- The piece closes a small gear case from below and is also one of a toy quadcopter's four landing feet.
- Datum: rotor axis, heights from the ground, the motor toward -x.
- It meets the arm at z 18.9. The arm's outline there is a 13.5 mm radius, drawn out to a lobe with corners at (-16.3, ±8) and (-19.5, ±4.8).
- Two arm bosses, 2.9 mm thick, hang 1 mm lower at (-14.3, ±5.9) and take 1.4 mm screws.
- Inside turn a 22 mm gear from z 15.0 to 17.4, its shaft head down to 14.3, and a 4.5 mm pinion at x -12.6 whose shaft ends at 14.5.
- The motor, 8.5 mm across, ends at z 18.9 above the pinion and must not slide down.
- Worst landing: the 158 g craft falls 0.5 m onto this foot alone, 0.78 J.
- Dry use, 800,000 a year.

Tray and foot are one injection-moulded ABS piece, so the leg costs no extra part or screw. The tray follows the arm's outline with 1 mm walls, and a 5.2 mm boss stands round each screw well. The space beside each boss, in the lobe's outer corners, stays open: filled solid, the corners would be up to 2.8 mm thick, which would leave sink marks and slow the moulding. The tray's floor lies at z 13 to 14, which leaves 0.5 mm under the motor's shaft.

Below the floor a hollow cone runs down to a 4.6 mm tip with a bevelled end. It is 15 mm wide at the root, where a landing bends it most, and three outside fins spread that load into the floor. Whether it takes the full 0.78 J needs a drop test.

The screw heads sink into wells from below, and shallow sockets above them fit over the arm's bosses and locate the cover. A short rib rises beside the pinion to 0.1 mm under the motor's rim, so the motor can't work its way down. The bosses round the screw wells reach 0.7 mm in under the same rim, so they too end at z 18.8, level with the rib. At z 18.9 they would leave no gap, and a motor that stands slightly proud would hold the cover off the arm. Everything draws up or down, so the mould just opens and shuts.

CAD program (build123d, mm):

```python
"""Gear cover."""

from math import acos, atan2, cos, degrees, hypot, radians, sin, tan
from build123d import *

ADD, CUT = Mode.ADD, Mode.SUBTRACT
WALL, THIN, DRAFT, PIN_DRAFT, PLAY = 1.2, 1.0, 1.0, 0.6, 0.2
FINE_CLEAR = 1.6
FINE_WELL = 3.0
CHINE = 17.5
ARM_FOOT = CHINE + WALL + PLAY
POD_RADIUS = 13.5
POD_LOBE = [(-16.3, 8), (-19.5, 4.8)]
POD_SCREWS = [(-14.3, 5.9), (-14.3, -5.9)]
COVER_FLOOR, FOOT_ROOT, FOOT_TIP = 13, 15, 4.6
MODULE = 0.4
PINION_TEETH = 9
GEAR_TEETH = 54
CENTRES = MODULE * (PINION_TEETH + GEAR_TEETH) / 2
PINION_TIP = 2.26


def rect(width, length, x=0, y=0, r=0):
    return [(x + a * width / 2, y + b * length / 2, r) for a, b in ((-1, -1), (1, -1), (1, 1), (-1, 1))]


def between(x0, x1, y0, y1, r=0):
    return rect(abs(x1 - x0), abs(y1 - y0), (x0 + x1) / 2, (y0 + y1) / 2, r)


def polar(radius, angle, x=0, y=0):
    return x + radius * cos(radians(angle)), y + radius * sin(radians(angle))


def turned(points, angle, x=0, y=0, hand=1):
    """Points turned about the origin and moved; hand -1 mirrors them first."""
    c, s = cos(radians(angle)), sin(radians(angle))
    return [(x + p[0] * c - hand * p[1] * s, y + p[0] * s + hand * p[1] * c, *p[2:]) for p in points][::hand]


def neighbours(points):
    return zip(points[-1:] + points[:-1], points, points[1:] + points[:1])


def inset(points, by):
    """An anticlockwise outline of (x, y) or (x, y, corner radius), moved inward."""
    moved = []
    for a, b, c in neighbours(points):
        u, v = (Vector(b[:2]) - Vector(a[:2])).normalized(), (Vector(c[:2]) - Vector(b[:2])).normalized()
        shift = Vector(-u.Y - v.Y, u.X + v.X) * (by / (1 + u.dot(v)))
        radius = max(b[2] - by * (1 if u.cross(v).Z > 0 else -1), 0.2) if len(b) > 2 and b[2] else 0
        moved.append((b[0] + shift.X, b[1] + shift.Y, radius))
    return moved


def outline(points, z=0, by=0):
    """The face inside an outline with rounded corners, at height z."""
    corners = []
    for a, b, c in neighbours(inset(points, by)):
        at = Vector(b[0], b[1], z)
        u, v = (Vector(a[0], a[1], z) - at).normalized(), (Vector(c[0], c[1], z) - at).normalized()
        half = acos(u.dot(v)) / 2
        corners.append([at + u * (b[2] / tan(half)), at + (u + v).normalized() * (b[2] / sin(half) - b[2]), at + v * (b[2] / tan(half))] if b[2] else [at])
    edges = []
    for corner, following in zip(corners, corners[1:] + corners[:1]):
        edges += [Edge.make_three_point_arc(*corner)] if len(corner) > 1 else []
        edges.append(Edge.make_line(corner[-1], following[0]))
    return Face(Wire(edges))


def lean(height, draft=DRAFT):
    return abs(height) * tan(radians(draft))


def pad(points, z0, z1, mode=ADD, draft=DRAFT, by=0):
    """An outline extruded from z0 to z1; it narrows toward z1 by the draft."""
    if draft:
        loft([outline(points, z0, by), outline(points, z1, by + lean(z1 - z0, draft))], ruled=True, mode=mode)
    else:
        extrude(outline(points, z0, by), z1 - z0, dir=(0, 0, 1), mode=mode)


def post(spots, diameter, z0, z1, mode=ADD, draft=PIN_DRAFT):
    """Round bosses or holes from z0 to z1; they have the diameter at z1 and widen toward z0 by the draft."""
    radii = [diameter / 2 + lean(z1 - z0, draft), diameter / 2][::1 if z1 > z0 else -1]
    with Locations(*[(x, y, (z0 + z1) / 2) for x, y in spots]):
        if draft:
            Cone(*radii, abs(z1 - z0), mode=mode)
        else:
            Cylinder(diameter / 2, abs(z1 - z0), mode=mode)


def hole(spots, diameter, z0, z1):
    post(spots, diameter, z0, z1, CUT, 0)


def spun(profile, mode=ADD, plane=Plane.XY):
    """A profile of (radius, height) revolved about the plane's normal."""
    section = Face(Wire.make_polygon([plane.from_local_coords((r, 0, z)) for r, z in profile]))
    revolve(section, Axis(plane.origin, plane.z_dir), mode=mode)


def pod_outline(z, by, x=0):
    """The round gear case, drawn out on tangents to the lobe that holds the motor."""
    (a, b), (c, d) = POD_LOBE
    tangent, r = degrees(atan2(b, a) - acos(POD_RADIUS / hypot(a, b))), POD_RADIUS - by
    ends = [polar(POD_RADIUS, tangent), polar(POD_RADIUS, -tangent)]
    lobe = [p[:2] for p in inset([ends[0], (a, b), (c, d), (c, -d), (a, -b), ends[1]], by)[1:-1]]
    points = [(x + u, v, z) for u, v in (polar(r, tangent), *lobe, polar(r, -tangent))]
    return Face(Wire([*Wire.make_polygon(points, close=False).edges(), Edge.make_three_point_arc(points[-1], (x + r, 0, z), points[0])]))


POD_SEAT = ARM_FOOT - 1 - WALL


def gear_cover_body(by=0):
    """The tray under the gears and its pointed foot; with by, the room inside."""
    side = lean(ARM_FOOT - COVER_FLOOR, 1.5)
    with BuildPart() as body:
        loft([pod_outline(ARM_FOOT, by), pod_outline(COVER_FLOOR + 0.8 + by / 2, by + side), pod_outline(COVER_FLOOR + by, by + side + 0.8 - by / 2)], ruled=True)
        tip, root = FOOT_TIP / 2 - by, FOOT_ROOT / 2 - by
        spun([(0, by * 1.5), (tip - 0.6, by * 1.5), (tip + by / 2, 0.8 + by * 1.5), (root - 2.4, COVER_FLOOR - 3 + by / 2), (root, COVER_FLOOR + by), (0, COVER_FLOOR + by)])
    return body.part


with BuildPart() as cover:
    add(gear_cover_body())
    for angle in (60, 180, 300):
        foot = turned(between(1.5, 2.5, -0.5, 0.5), angle)
        loft([outline(foot, 3), outline(turned(between(3, 11, -0.7, 0.7), angle), COVER_FLOOR + 0.2)], ruled=True)
    with BuildPart(mode=CUT):
        add(gear_cover_body(THIN))
        post(POD_SCREWS, FINE_WELL + 2.2, COVER_FLOOR, ARM_FOOT - 0.1, CUT)  # bosses round the wells; they end below the motor's rim
    pad(between(POD_LOBE[1][0] + 0.6, -CENTRES - PINION_TIP - 0.6, -0.65, 0.65), COVER_FLOOR + THIN / 2, ARM_FOOT - 0.1, draft=PIN_DRAFT)  # holds the motor up
    post(POD_SCREWS, FINE_WELL, COVER_FLOOR - 1, POD_SEAT, CUT)
    post(POD_SCREWS, FINE_WELL + 0.05, ARM_FOOT, ARM_FOOT - 1, CUT, 3)
    hole(POD_SCREWS, FINE_CLEAR, POD_SEAT, ARM_FOOT)

result = cover.part
```
